Side wall and heat sink of a forced-air power converter, beside its fan. Datum: case front (back), outer side face (in), circuit board's top (up).

- Room: 1.3 to 259.2 back, 18 in; 29.3 up under the cover's edge, 33 up from 8 in.
- M2.5 screws 3 in: from above at 30.5, 124, 212 back; from below there and at 70, 232; one in the rear end, 14.6 up.
- Four transistors, 6 W each, M3 screws at 62, 80, 98, 116 back, 19.3 up; backs 9.5 in, over 0.5 mm pads. Bodies reach 25.4 up.
- Fan: from 7.2 in, to 29 back; its screw heads to 32.
- Latch leaf, 7 high, centred 13.6 up: M2.5 screws at 41 and 47.5 back, seat 3.5 in. It flexes forward of 38; teeth 13.6 high pass outward 5 to 14 back.
- Front plate's lugs lie 1.2 in, M2.5 screws 6 back, 3.1 and 24.1 up, and bring a 100 N pull.
- 200,000 a year.

One piece has to be wall, heat sink and latch mount, so I extrude it in aluminium 6063-T6, saw it to 257.9 mm, then mill and tap it. The wall is 9 mm thick, which gives the M3 device screws 5.4 mm of thread, of which they use 4.

The transistors fill the inner face from 54 to 124 back, and an extruded fin runs the whole length, so the two fins sit above them. The upper one stands on a thin upstand, in the extra height inside the cover's edge.

Beside the fan the wall is milled to 1.2 mm, which frees the space where the latch flexes. From 27 to 32 back it stays 6.5 thick, to keep metal round the front cover screws. A channel 10 wide holds the leaf and ends in its seat, where the threads have 3.5 mm of metal. The teeth pass through a window of 11.2 x 14. The lug screws are countersunk from outside, so the side stays flush.

The model, in FreeCAD:

```python
"""Fan rail.

x runs back from the case front, y in from the bezel's side, 0.5 outside the case's outer side face,
and z up from the case's underside, 6.76 below the circuit board's top.
"""

import FreeCAD as App
import Part
from FreeCAD import Vector

LENGTH, HEIGHT = 260, 40.8
MID_Z = HEIGHT / 2
SIDE = 0.5  # the case lies this far inside the bezel
SHEET = 0.76
STEP_Y, STEP_Z = 7.5, 4  # the covers' stepped edges run in the shelf's guides
SCREW_X, SCREW_Y = (30.5, 124, 212), 3.5
EAR_X = 27
SINK = 0.55
HEAD = 4.7
BOARD_T = 2
BOARD_Z = STEP_Z + SHEET
DECK = BOARD_Z + BOARD_T
FAN_ROOM = 32  # board and rail keep clear of the fan's screw heads up to here
RAIL_SCREW_X = (70, 232)  # hold the rails on the board for soldering
RAIL_X0, RAIL_X1, RAIL_TOP = 1.3, LENGTH - SHEET, HEIGHT - STEP_Z - SHEET
RAIL_MID = (DECK + RAIL_TOP) / 2
RAIL_FACE = 9.5
RAIL_FOOT = 2
FIN_TIP = 18
FIN_T = 1.1
FIN_PITCH = 3.3
UPSTAND = (8.7, 10)  # carries the top fin, inside the cover's step
RAIL_WALL, RAIL_EAR = 1.7, 7  # the fan rail is milled down to these beside the fan
TOP_DEPTH, BOTTOM_DEPTH, DEVICE_DEPTH = 8.1, 6.1, 5.4  # threads
LUG_X = 6
LUG_Z = 10.5
LUG_SCREWS = [(LUG_X, MID_Z + k * LUG_Z) for k in (-1, 1)]
SEAT_Y, SEAT_X, CHANNEL_W, CATCH_SCREWS = 4, 38, 10, (41, 47.5)
CATCH_END = 50.5
WINDOW_X, WINDOW_L, WINDOW_W, WINDOW_R, CHANNEL_R = 9.4, 11.2, 14, 1.8, 2.6
MOSFET_HOLE = 14.75  # height of the hole
STAND_OFF = 4.5
MOSFET_X = (62, 80, 98, 116)
DEVICE_Z = DECK + STAND_OFF + MOSFET_HOLE
TAP_DRILL, RUN_OUT, MOUTH = {2.5: 2.05, 3: 2.5}, 0.8, 4

X, Y, Z = Vector(1, 0, 0), Vector(0, 1, 0), Vector(0, 0, 1)


def block(x0, x1, y0, y1, z0, z1):
    return Part.makeBox(x1 - x0, y1 - y0, z1 - z0, Vector(x0, y0, z0))


def edges_along(shape, axis):
    return [e for e in shape.Edges if abs(e.tangentAt(e.FirstParameter).dot(axis)) > 0.99]


def countersunk(point, direction, d, mouth, depth):
    """Screw hole with a 90 degree countersink, from point into the part."""
    hole = Part.makeCylinder(d / 2, depth, point, direction)
    return hole.fuse(Part.makeCone(mouth / 2, 0, mouth / 2, point, direction))


def tapped(body, points, direction, d, depth):
    for point in points:
        body = body.cut(countersunk(point, direction, d, MOUTH, depth))
        body = body.cut(Part.makeCylinder(TAP_DRILL[d] / 2, depth + RUN_OUT, point, direction))
    return body


# (y, z) round the rail
FIN_TOP = RAIL_TOP + FIN_PITCH
section = [
    (UPSTAND[0], FIN_TOP),
    (UPSTAND[0], RAIL_TOP),
    (SIDE, RAIL_TOP),
    (SIDE, DECK),
    (STEP_Y, DECK),
    (RAIL_FACE, DECK + RAIL_FOOT),
    (RAIL_FACE, RAIL_TOP - FIN_T),
    (FIN_TIP, RAIL_TOP - FIN_T),
    (FIN_TIP, RAIL_TOP),
    (UPSTAND[1], RAIL_TOP),
    (UPSTAND[1], FIN_TOP - FIN_T),
    (FIN_TIP, FIN_TOP - FIN_T),
    (FIN_TIP, FIN_TOP),
]
outline = Part.makePolygon([Vector(RAIL_X0, y, z) for y, z in section + section[:1]])
rail = Part.Face(outline).extrude(X * (RAIL_X1 - RAIL_X0))
rail = rail.makeFillet(
    0.5, [e for e in edges_along(rail, X) if e.CenterOfMass.y > STEP_Y + 0.1]
)

rail = rail.cut(block(0, EAR_X, RAIL_WALL, FIN_TIP, 0, HEIGHT))
rail = rail.cut(block(0, FAN_ROOM, RAIL_EAR, FIN_TIP, 0, HEIGHT))

for end, floor in ((SEAT_X, RAIL_WALL), (CATCH_END + CHANNEL_W / 4, SEAT_Y)):
    channel = block(0, end, floor, RAIL_FACE, MID_Z - CHANNEL_W / 2, MID_Z + CHANNEL_W / 2)
    rail = rail.cut(channel.makeFillet(CHANNEL_R, edges_along(channel, Y)))

window = block(
    WINDOW_X - WINDOW_L / 2, WINDOW_X + WINDOW_L / 2,
    0, SEAT_Y,
    MID_Z - WINDOW_W / 2, MID_Z + WINDOW_W / 2,
)
rail = rail.cut(window.makeFillet(WINDOW_R, edges_along(window, Y)))
for x in CATCH_SCREWS:
    rail = rail.cut(Part.makeCylinder(2.5 / 2, SEAT_Y, Vector(x, 0, MID_Z), Y))

top = [Vector(x, SCREW_Y, RAIL_TOP) for x in SCREW_X]
bottom = [Vector(x, SCREW_Y, DECK) for x in SCREW_X + RAIL_SCREW_X]
end_face = [Vector(RAIL_X1, SCREW_Y, RAIL_MID)]
device_face = [Vector(x, RAIL_FACE, DEVICE_Z) for x in MOSFET_X]
rail = tapped(rail, top, -Z, 2.5, TOP_DEPTH)
rail = tapped(rail, bottom, Z, 2.5, BOTTOM_DEPTH)
rail = tapped(rail, end_face, -X, 2.5, TOP_DEPTH)
rail = tapped(rail, device_face, -Y, 3, DEVICE_DEPTH)

for x, z in LUG_SCREWS:
    rail = rail.cut(countersunk(Vector(x, SIDE, z), Y, HEAD - 2 * SINK, HEAD, RAIL_WALL + 0.01))

result = rail.removeSplitter()
Part.show(result)
```
